The gearbox has a wiring opening in its right flank, and next to it works the hand crank that shifts the gears. One lid must close both against 10 m of water and act as the crank's bearing.

Take the middle of the seal as datum. The seal is a 2 mm cord in the gearbox, on a rectangle of 64 × 48 mm with 7 mm corners. Screws may stand outside it. The crank's axis is 17.4 mm forward and 8.5 mm up. Its shaft is 9.95 mm and carries its own 1.5 mm O-ring, centred 3 mm out from the gearbox's face; it is pushed in from the inside.

Outside, a 26 mm knob turns half a turn between two gears. It carries a sprung 2.5 mm ball at a radius of 9 mm, which must catch in both positions: straight above the crank's axis in low gear, straight below it in high. The lid comes off for service. Build rate: 120 a year.

Water at 1 bar presses on 64 × 48 mm with about 310 N. This pushes the lid onto the gearbox, so the six M3 screws carry none of it; they only squeeze the cord. Strength is no issue; the thickness comes from the crank. Its O-ring needs plain bore on both sides, so I take 6 mm plate.

Stainless 304 stands the sewage. The outline is a plain 73 × 65 mm rectangle, cut by laser, and the holes are finished afterwards.

The screws stand at ±31.5 and 0 along the lid, and 28 mm above and below its middle, outside the cord. Their heads are countersunk flush.

The crank's bore is reamed to 10 mm. Its inner mouth opens to 11.4 mm, so that the O-ring is not cut as it enters.

Two blind 2 mm holes, 9 mm above and below the crank's axis, are the catches. The 2.5 mm ball sinks 0.5 mm into them. They are 1.5 mm deep, so no water passes.

The model, in FreeCAD:

```python
"""Side cover."""

from math import radians, tan

import FreeCAD as App
import Part
from FreeCAD import Vector

UP = Vector(0, 0, 1)
DOWN = Vector(0, 0, -1)
CHANGE_W = 6
SHIFT = 13
SHIFT_GROOVE = 8.2
LOW_AT = 4.5
CRANK_AT, CRANK_Z = LOW_AT + CHANGE_W + SHIFT_GROOVE / 2 + SHIFT / 2, 33
LID_AT = 38.5
LID_Z = 24.5
LID_SIZE = (73, 65, 6)
LID_SCREWS = (31.5, 28)
DETENT_R = 9
DETENT_HOLE = 2
DRILL_POINT = 140


def drill(at, way, d, depth, sink=0, through=False):
    """A hole's solid: its mouth, the way in, diameter, depth and countersink's diameter."""
    hole = Part.makeCylinder(d / 2, depth, at, way)
    if sink:
        hole = hole.fuse(Part.makeCone(sink / 2, d / 2, (sink - d) / 2, at, way))
    if not through:
        point = d / 2 / tan(radians(DRILL_POINT / 2))
        hole = hole.fuse(Part.makeCone(d / 2, 0, point, at + way * depth, way))
    return hole


def panel(width, height, thickness, corner):
    box = Part.makeBox(width, height, thickness, Vector(-width / 2, -height / 2, 0))
    return box.makeFillet(corner, [e for e in box.Edges if e.BoundBox.ZLength > thickness / 2])


def sunk_d(d):
    return round(2.24 * d, 2)


LID_SCREW_AT = [(k * LID_SCREWS[0], hand * LID_SCREWS[1]) for k in (-1, 0, 1) for hand in (-1, 1)]

# cover screws
holes = [drill(Vector(x, y, LID_SIZE[2]), DOWN, 3.4, LID_SIZE[2], sink=sunk_d(3), through=True) for x, y in LID_SCREW_AT]
# shift crank
holes.append(drill(Vector(LID_AT - CRANK_AT, CRANK_Z - LID_Z, 0), UP, 10, LID_SIZE[2], sink=11.4, through=True))
# detents
for hand in (-1, 1):
    holes.append(drill(Vector(LID_AT - CRANK_AT, CRANK_Z - LID_Z + hand * DETENT_R, LID_SIZE[2]), DOWN, DETENT_HOLE, 1.5))

cover = panel(*LID_SIZE, 5)
for hole in holes:
    cover = cover.cut(hole)

result = cover.removeSplitter()
Part.show(result)
```
